Three of these links hold the legs of a small tabletop tripod at their spread. Each runs from a collar on the centre tube to a bracket on a leg. With the legs open, the two pivot axes are parallel and 77.3 mm apart, and the link slopes 10.9° down toward the leg. At both ends it straddles a plastic lug 10 mm wide that reaches 3 mm past the pivot. The pivots are 2 mm rivets made for a grip of 12 mm. The link must swing on both lugs as the tripod folds.

The worst load is the whole weight plus a 50 N push, taken on one leg: about 45 N of tension. It is used outdoors in dew and handled at every set-up. We need 150,000 a year.

The link has to straddle both lugs, so a channel suits it: two flanges make the eyes and a web joins them. It is 5052-H32 aluminium, 0.8 mm thick, which folds at an inside radius of one thickness. At 150,000 a year a progressive die pays, and anodising follows.

The channel is 12 mm wide outside, to match the rivet's grip. That leaves 10.4 mm inside, or 0.2 mm on each side of a lug. It is 6.4 mm high, which stiffens a long, thin link against being bent in the hand.

The web ends 5.5 mm from each hole's centre, so the lugs can turn between the flanges. The eyes are 4.8 mm wide round 2.2 mm holes. The section beside the holes is 2 x 2.6 x 0.8 = 4.2 mm², so 45 N gives 11 MPa, far below yield.

The part in CadQuery (millimetres):

```python
"""Brace. A channel, open upward, with an eye at x = 0 and at x = BRACE_L."""

from math import cos, hypot, radians, sin
import cadquery as cq

SPREAD = 28.5
TOE_END = 207
TOE_R = 8.5
TOE_EDGE = 5
HIP_R = 24.5
HIP_Z = (TOE_END - TOE_EDGE) * cos(radians(SPREAD)) + (TOE_R - TOE_EDGE) * sin(radians(SPREAD)) + TOE_EDGE
KNEE_R = 13.5
KNEE_Z = 52
CLIP_AT = 160
CLIP_OUT = 13
BRACE_T, BRACE_W, BRACE_H, BRACE_BEND, BRACE_HOLE, BRACE_NOTCH = 0.8, 12, 6.4, 0.8, 2.2, 5.5
BRACE_EYE_R = (BRACE_H - BRACE_T - BRACE_BEND) / 2


def ankle(spread):
    """Radius and height of the rivet at a brace's outer end."""
    a = radians(spread)
    return HIP_R + CLIP_AT * sin(a) - CLIP_OUT * cos(a), HIP_Z - CLIP_AT * cos(a) - CLIP_OUT * sin(a)


BRACE_L = hypot(ankle(SPREAD)[0] - KNEE_R, ankle(SPREAD)[1] - KNEE_Z)

floor, half = BRACE_EYE_R - BRACE_H, BRACE_W / 2
length = BRACE_L - 2 * BRACE_NOTCH

inside = (
    cq.Workplane("XY", origin=(BRACE_NOTCH, 0, floor + BRACE_T))
    .box(length, BRACE_W - 2 * BRACE_T, BRACE_H - BRACE_T, centered=(False, True, False))
    .edges("|X and <Z")
    .fillet(BRACE_BEND)
)
brace = (
    cq.Workplane("XY", origin=(BRACE_NOTCH, 0, floor))
    .box(length, BRACE_W, BRACE_H, centered=(False, True, False))
    .edges("|X and <Z")
    .fillet(BRACE_BEND + BRACE_T)
    .cut(inside)
)
for y in (half, BRACE_T - half):
    side = (
        cq.Workplane("XZ", origin=(0, y, 0))
        .moveTo(BRACE_L / 2, 0)
        .slot2D(BRACE_L + 2 * BRACE_EYE_R, 2 * BRACE_EYE_R)
        .pushPoints([(0, 0), (BRACE_L, 0)])
        .circle(BRACE_HOLE / 2)
        .extrude(BRACE_T)
    )
    brace = brace.union(side)

result = brace
```
